Under the elbow of a robot arm, a round pocket 106 mm wide and 23 mm deep holds the joint's screw heads and grease plug, and this part covers it. The arm's underside is flat there and 156 mm wide; on a 120 mm circle round the pocket's centre it has four M4 threads and, midway between them, four 6 mm holes that drain water from a second pocket above and must stay open. It carries no load, is splashed at times, and comes off when the joint is greased; 400 a year.

With no load to carry, a flat disc is enough: 2 mm 5052, laser cut, deburred and painted like the arm. The screw heads sit deep in the pocket, so the disc needs no dish.

It is 132 mm across. That covers the pocket with a 13 mm land all round and takes in both sets of holes on the 120 mm circle, yet stays 12 mm inside the arm's edges. The four drain holes are 7 mm against the arm's 6, so a disc that sits half a millimetre off still doesn't throttle them. Four 4.5 mm holes take the M4 screws. All eight holes share one circle at equal steps, and the disc has no front or back before painting.

The model, in build123d:

```python
"""Elbow cap."""

import math
from build123d import *

def circle_of(count, radius, start=0):
    return [(radius * math.cos(a), radius * math.sin(a)) for a in (math.radians(start + 360 * k / count) for k in range(count))]


CLEARANCE = {3: 3.4, 4: 4.5, 5: 5.5, 6: 6.6, 8: 9}
CAP_D = 132
CAP_T = 2
CAP_SCREWS = circle_of(4, 60, 45)
POCKET_DRAINS = circle_of(4, 60)
CAP_DRAIN_D = 7
ON_FLOOR = (Align.CENTER, Align.CENTER, Align.MIN)


def rod(d, z0, z1, spots=((0, 0),), mode=Mode.ADD):
    with Locations(*[(x, y, z0) for x, y in spots]):
        Cylinder(d / 2, z1 - z0, align=ON_FLOOR, mode=mode)


def bore(d, z0, z1, spots=((0, 0),)):
    rod(d, z0, z1, spots, Mode.SUBTRACT)


with BuildPart() as cap:
    rod(CAP_D, 0, CAP_T)
    bore(CLEARANCE[4], 0, CAP_T, CAP_SCREWS)
    bore(CAP_DRAIN_D, 0, CAP_T, POCKET_DRAINS)

result = cap.part
```
